Two brackets join the carrying grips to a canner's pot. The full canner weighs 350 N, so each takes 175 N upward at its grip. Measure from the middle of the pot's flat pad.

- Pad: about 55 mm long and 19 mm high, with two tapped M6 holes 26 mm apart along it.
- Grip: on a steel sleeve 85.8 mm long, parallel to the pad and 55 mm out from it, with an M6 rod through it. The bracket must hold the sleeve by both ends.
- Lid hooks swing close to the pad. Up to 8 mm out, stay within 36 mm of the middle.
- Stove heat, steam and washing water.

Quantity: 40,000 a year.

One strip can do the whole job: a flat base with two arms. It is S355 steel, 3 × 18 mm, blanked and bent in a progressive die and nickel plated. The 18 mm width stands upright, so the lift bends the arms the stiff way.

The arms leave the base at 55 degrees and then run straight out, 85.8 mm apart. This keeps them inside the hooks' path near the pad and still gives a full hand's width at the grip. Their ends are rounded about 6.6 mm holes for the rod.

The worst place is between bend and screw, where the load twists the base. Each arm brings 87.5 N × 53.5 mm = 4,680 N mm, which gives about 100 MPa of shear, or 170 MPa equivalent, under half of yield. The bends have an 8 mm inside radius and start clear of the screw heads.

The model, in OpenSCAD:

```openscad
// Side bracket. Its origin is on the pad, between the screws.

$fn = 96;

SCREW_HOLE = 6.6;
STRAP_T = 3;
STRAP_W = 18;
STRAP_BEND = 8;
STRAP_SPLAY = 55;
STRAP_BASE = 54;
STRAP_SCREWS = 26;
GRIP_X = 55;
GRIP_L = 85;
GRIP_PLAY = 0.8;
SLEEVE_L = GRIP_L + GRIP_PLAY;
eps = 0.01;

// The middle line of one arm of a side bracket, run on past its rounded end.
function strap_line() =
    let (
        base = STRAP_T / 2,
        arm = (SLEEVE_L + STRAP_T) / 2,
        knee = base + (arm - STRAP_BASE / 2) * tan(STRAP_SPLAY)
    )
    [[base, STRAP_BASE / 2], [knee, arm], [GRIP_X + 2 * STRAP_W, arm]];

// The area inside the closed line through points, moved out by offset, with round corners.
module block(points, offset, radius) {
    offset(r = radius)
        offset(delta = offset - radius)
            polygon(points);
}

arm = strap_line();
loop = concat([for (i = [len(arm) - 1 : -1 : 0]) [arm[i][0], -arm[i][1]]], arm);

module strap() {
    linear_extrude(height = 2 * STRAP_W, center = true)
        difference() {
            block(loop, STRAP_T / 2, STRAP_BEND + STRAP_T);
            block(loop, -STRAP_T / 2, STRAP_BEND);
        }
}

// The strap seen from the side, with its round ends and their screw holes
module side() {
    rotate([90, 0, 0])
        linear_extrude(height = 2 * SLEEVE_L, center = true)
            difference() {
                hull() {
                    translate([-STRAP_T, -STRAP_W / 2])
                        square([GRIP_X + STRAP_T, STRAP_W]);
                    translate([GRIP_X, 0])
                        circle(d = STRAP_W);
                }
                translate([GRIP_X, 0])
                    circle(d = SCREW_HOLE);
            }
}

module pad_holes() {
    for (y = [-STRAP_SCREWS / 2, STRAP_SCREWS / 2])
        translate([-eps, y, 0])
            rotate([0, 90, 0])
                cylinder(d = SCREW_HOLE, h = 2 * STRAP_T + eps);
}

difference() {
    intersection() {
        strap();
        side();
    }
    pad_holes();
}
```
